This hub joins a robot's wrist to its drive gear, and carries a second shaft through its middle. Heights run along the joint's axis from the wrist's centre.

- Wrist housing: bore 93, face at 68.8; ten M4 threads, for button-head screws with heads 7.6 across and 2.2 high, on a 102 circle from 18°; two 4 mm pins on it at 72° and 252°.
- Main bearing, bore 110, from 69 to 77. The hub clamps its inner ring toward the housing.
- Drive gear: bore 80, back at 80, with a 0.5 shim under it; on an 89 circle, dowels of 4 at 0° and 180° and eight M4 at 36° steps between.
- Two matched bearings, 20 x 42 x 12, for the inner shaft, starting at 54 and 69.5.
- A wheel of 78 turns above 83.5.
- Peak torque is 200 N m; all runs in grease.
- 1,000 a year.

Five fits must share one axis: housing pilot, main bearing, gear pilot and both inner bearings. One piece turned from C45 bar does that. The 110.01 outer seat, both inner seats and the land between them are ground in one holding.

Going up, a 93 pilot enters the housing. Then comes the bearing seat, then a 115 shoulder that pulls the inner ring down. The step above the pilot lies at 69, so 0.2 stays open to the housing and the screws load the ring.

The ten housing screws sit in counterbores below the gear's face, so the shim lies flat over them. If the two pins carried all the torque, each would take 200 / 0.102 = 1.96 kN. Their holes are reamed right through.

Inside, a land 3.5 wide with a 36 bore keeps the two bearings apart. The gear's pilot ends at 83, half a millimetre under the turning wheel.

The model, in build123d:

```python
"""J5 hub."""

import math
from build123d import *

LEAD = 0.5
SLIP = 0.04
BEARING_GRIP = 0.01
SHIM = 0.5
DOWEL = (4, 14)
PITCH = {3: 0.5, 4: 0.7, 5: 0.8, 6: 1, 8: 1.25, 10: 1.5, 12: 1.75, 16: 2}
CLEAR = {3: 3.4, 4: 4.5, 5: 5.5, 6: 6.6, 8: 9, 10: 11, 12: 13.5, 16: 18}
HEAD_SEAT = {4: 8, 5: 10, 6: 11, 8: 15, 10: 17, 12: 22, 16: 34}


def polar(r, angle, about=(0, 0)):
    return about[0] + r * math.cos(math.radians(angle)), about[1] + r * math.sin(math.radians(angle))


def circle_of(count, d, first=0, without=()):
    return [polar(d / 2, first + k * 360 / count) for k in range(count) if k not in without]


def at(plane, x=0, y=0, z=0, turn=0):
    """A plane shifted along its own axes and turned about its normal."""
    return Plane(plane.location * Pos(x, y, z) * Rot(0, 0, turn))


TOP = Plane.XY
RING_PILOT, RING_WEB, RING_CIRCLE = 80, 3, 89
RING_BOLTS, RING_DOWELS = circle_of(10, RING_CIRCLE, 0, (0, 5)), circle_of(2, RING_CIRCLE)
GEAR_5_AT = 80
BEARING_5 = (110, 126, 8)
BEARING_5_AT = 69
HUB_CIRCLE = 102
HUB_BOLTS, HUB_DOWELS, HUB_SEAT = circle_of(10, HUB_CIRCLE, 18), circle_of(2, HUB_CIRCLE, 72), GEAR_5_AT - 3
SHAFT_BEARING, SHAFT_BEARINGS_AT, NECK_5, MITRE_ROOM = (20, 42, 12), (54, 69.5), 115, 93
SHAFT_LAND, LAND_BORE = (SHAFT_BEARINGS_AT[0] + SHAFT_BEARING[2], SHAFT_BEARINGS_AT[1]), 36  # between the two bearings
FEATURES = []  # the feature tree: what the machines cut, in the order in which it is modelled


def feature(kind, **sizes):
    FEATURES.append({"kind": kind, **sizes})


def sketch(shape, holes=()):
    """A face from a diameter, or from corners (x, y) and rounded corners (x, y, r). holes: (diameter or corners, spots)."""
    if isinstance(shape, (int, float)):
        rim = Wire.make_circle(shape / 2)
    else:
        if sum(a[0] * b[1] - a[1] * b[0] for a, b in zip(shape, shape[1:] + shape[:1])) < 0:
            shape = shape[::-1]
        points, bends, edges = [Vector(*p[:2]) for p in shape], [], []
        for k, p in enumerate(points):
            u, v = (points[k - 1] - p).normalized(), (points[(k + 1) % len(points)] - p).normalized()
            r, half = sum(shape[k][2:]), math.radians(u.get_angle(v)) / 2
            bends.append([p + u * (r / math.tan(half)), p + (u + v).normalized() * (r / math.sin(half) - r), p + v * (r / math.tan(half))] if r else [p])
        for bend, following in zip(bends, bends[1:] + bends[:1]):
            if len(bend) == 3:
                edges.append(Edge.make_three_point_arc(*bend))
            if (following[0] - bend[-1]).length > 1e-6:
                edges.append(Edge.make_line(bend[-1], following[0]))
        rim = Wire(edges)
    return Face(rim, [Pos(*spot) * sketch(hole).outer_wire() for hole, spots in holes for spot in spots])


def spun(plane, profile):
    """A solid of revolution about the plane's normal; the profile's corners are (r, z) or (r, z, radius)."""
    return plane.location * Solid.revolve(Plane.XZ * sketch(profile), 360, Axis.Z)


def turned(outside, inside=(), start=0, edge=LEAD):
    """Revolves steps (diameter, up to z) from start, outside and in the bore, and chamfers their edges."""
    def run(steps):
        return [p for (d, z), low in zip(steps, [start, *(z for _, z in steps)]) for p in ((d / 2, low), (d / 2, z))]

    points, profile = [Vector(*p) for p in run(outside) + run(inside or [(0, outside[-1][1])])[::-1]], []
    for k, p in enumerate(points):
        u, v = p - points[k - 1], points[(k + 1) % len(points)] - p
        broken = edge and p.X and u.cross(v).Z > 0 and min(u.length, v.length) > 2 * edge
        profile += [p - u.normalized() * edge, p + v.normalized() * edge] if broken else [p]
    profile = [(round(p.X, 4), round(p.Y, 4)) for p in profile]
    revolve(Plane.XZ * sketch(profile), Axis.Z)
    feature("turn", profile=profile)


def cut(*solids):
    add(list(solids), mode=Mode.SUBTRACT, clean=False)


def holes(plane, spots, profile):
    cut(*(spun(at(plane, *spot), profile) for spot in spots))


def drilled(plane, spots, d, depth, kind="drill"):
    holes(plane, spots, [(0, 0), (d / 2, 0), (d / 2, -depth), (0, -depth - 0.18 * d)])
    feature(kind, plane=plane, spots=spots, d=d, depth=depth)


def reamed(plane, spots, d, depth):
    drilled(plane, spots, d, depth, "ream")


def spotfaced(plane, spots, d, high):
    holes(plane, spots, [(0, 0), (d / 2, 0), (d / 2, high), (0, high)])
    feature("counterbore", plane=at(plane, z=high), spots=spots, d=d, depth=high)


def bolt_holes(plane, spots, m, depth, sunk=0):
    """Clearance holes for screws whose heads bear on the plane, under counterbores sunk deep."""
    if sunk:
        spotfaced(plane, spots, HEAD_SEAT[m], sunk)
    drilled(plane, spots, CLEAR[m], depth + 0.5)


def tapped(plane, spots, m, depth, fine=None):
    pitch = fine or PITCH[m]
    core, deep = round(m - pitch, 1), depth + 2 * pitch
    holes(plane, spots, [(0, 0), (m / 2, 0), (m / 2, -depth), (core / 2, -depth), (core / 2, -deep), (0, -deep - 0.18 * core)])
    feature("tap", plane=plane, spots=spots, d=core, depth=deep, m=m, thread=depth, fine=fine)


with BuildPart() as hub:
    turned([(52, BEARING_5_AT - 5), (MITRE_ROOM - SLIP, BEARING_5_AT), (BEARING_5[0] + BEARING_GRIP, BEARING_5_AT + BEARING_5[2]), (NECK_5, GEAR_5_AT - SHIM), (RING_PILOT - SLIP, GEAR_5_AT + RING_WEB)],
           [(SHAFT_BEARING[1], SHAFT_LAND[0]), (LAND_BORE, SHAFT_LAND[1]), (SHAFT_BEARING[1], GEAR_5_AT + RING_WEB)], SHAFT_BEARINGS_AT[0])
    bolt_holes(at(TOP, z=HUB_SEAT), HUB_BOLTS, 4, HUB_SEAT - BEARING_5_AT, GEAR_5_AT - SHIM - HUB_SEAT)
    face = at(TOP, z=GEAR_5_AT - SHIM)
    tapped(face, RING_BOLTS, 4, 8)
    reamed(face, RING_DOWELS, DOWEL[0], 10)
    reamed(face, HUB_DOWELS, DOWEL[0], 12)

result = hub.part
```
